An actuator hangs by its top eye beside an upright post. Two cheeks hold the eye's bolt, one on each side; this is the one that lies directly on the post.

Datum: the post's face at the height of the bolt. x runs across the post, y up, z out from it.

- The post's face is flat, from x −20 to 20, and goes up to y 65.
- Below the bolt, the head of another M6 screw stands on this face, 10.5 mm across and 3.3 mm high. Its centre is at y −10, and at x −10 on the one post or x 10 on its mirrored twin.
- Two M6 screws enter it at x 0, y 6 and y 43. The other cheek's foot lies on top of this one, on the same screws, from x −7.75 on.
- The eye is 20 mm across, on the axis x 0, z 56. Its M8 bolt runs along x; this cheek stands on the −x side.
- The actuator's body, 45 mm across, begins at y −25.
- The bolt pulls down with up to 600 N on this cheek.
- Visible, and wiped with disinfectant. 24 a year.

The part needs a foot on the post and a plate at right angles to it, so an L of sheet with one bend does it. I choose 2.5 mm stainless 304, cut by laser and folded, as it needs no coating against disinfectant.

The plate stands on edge to the load. At the foot it is 56 mm tall, and 600 N on 53.5 mm makes 32 N m, or about 25 MPa. Toward the bolt it tapers and leaves 11 mm from the hole's centre to the outer edge. Its lowest point is y −11, well above the actuator's body. The foot begins at y −4, and so clears the screw head below it, which reaches up to y −4.75, by 0.75 mm.

Its inner face lies at x −10.25, so the eye has 0.25 mm of play. The bend's inside radius is 2.5 mm and ends at x −7.75, just where the other cheek's foot begins, so the two feet lie flat.

The bolt's hole is 8.4 mm, and the two screw holes are 6.6 mm.

The part in CadQuery (millimetres):

```python
"""Post cheek."""

import cadquery as cq

CLEAR = {3: 3.4, 4: 4.5, 5: 5.5, 6: 6.6, 8: 9}  # ISO 273 medium
TONGUE_W = 228
RAIL_T = 4
RAIL_Y = TONGUE_W / 2
POST_Y = RAIL_Y - RAIL_T
ACT_Y = 166
EYE_D = 20
EYE_PIN = 8
BRACKET_T, BRACKET_R = 2.5, 2.5
PIN_OUT = ACT_Y - POST_Y
TOP_BRACKET_GAP, TOP_BRACKET_SCREWS = EYE_D + 0.5, (6, 43)
TOP_BRACKET_SIDE = [(-4, 0), (52, 0), (52, 34, 6), (7, PIN_OUT + 11, 8), (-11, PIN_OUT + 11, 8), (-11, 42, 8), (-4, 22, 8)]


def outline(corners, width):
    """A plate across x through corners (y, z) or (y, z, radius)."""
    plate = (
        cq.Workplane("YZ", origin=(-width / 2, 0, 0))
        .polyline([c[:2] for c in corners])
        .close()
        .extrude(width)
    )
    for c in corners:
        if len(c) == 3:
            corner = cq.selectors.NearestToPointSelector((0, *c[:2]))
            plate = plate.edges("|X").edges(corner).fillet(c[2])
    return plate


def bent_bracket(gap, side, screws, pin_out, pin):
    """An L with its leg on the right."""
    deep = 2 * PIN_OUT
    bend = BRACKET_R + BRACKET_T
    inside = gap / 2
    end = inside - BRACKET_R
    bracket = (
        cq.Workplane("XZ", origin=(0, deep, 0))
        .moveTo(end, 0)
        .lineTo(-end, 0)
        .tangentArcPoint((-bend, bend))
        .lineTo(-inside - BRACKET_T, deep)
        .lineTo(-inside, deep)
        .lineTo(-inside, bend)
        .tangentArcPoint((BRACKET_R, -BRACKET_R))
        .lineTo(end, BRACKET_T)
        .close()
        .extrude(2 * deep)
        .intersect(outline(side, 2 * gap))
    )
    screw_holes = (
        cq.Workplane("XY")
        .pushPoints([(0, y) for y in screws])
        .circle(CLEAR[6] / 2)
        .extrude(BRACKET_T + 1)
    )
    pin_hole = (
        cq.Workplane("YZ", origin=(-gap, 0, 0))
        .center(0, pin_out)
        .circle(pin / 2)
        .extrude(2 * gap)
    )
    return bracket.cut(screw_holes).cut(pin_hole)


TOP_BRACKET = (TOP_BRACKET_GAP, TOP_BRACKET_SIDE, TOP_BRACKET_SCREWS, PIN_OUT, EYE_PIN + 0.4)

result = bent_bracket(*TOP_BRACKET)
```
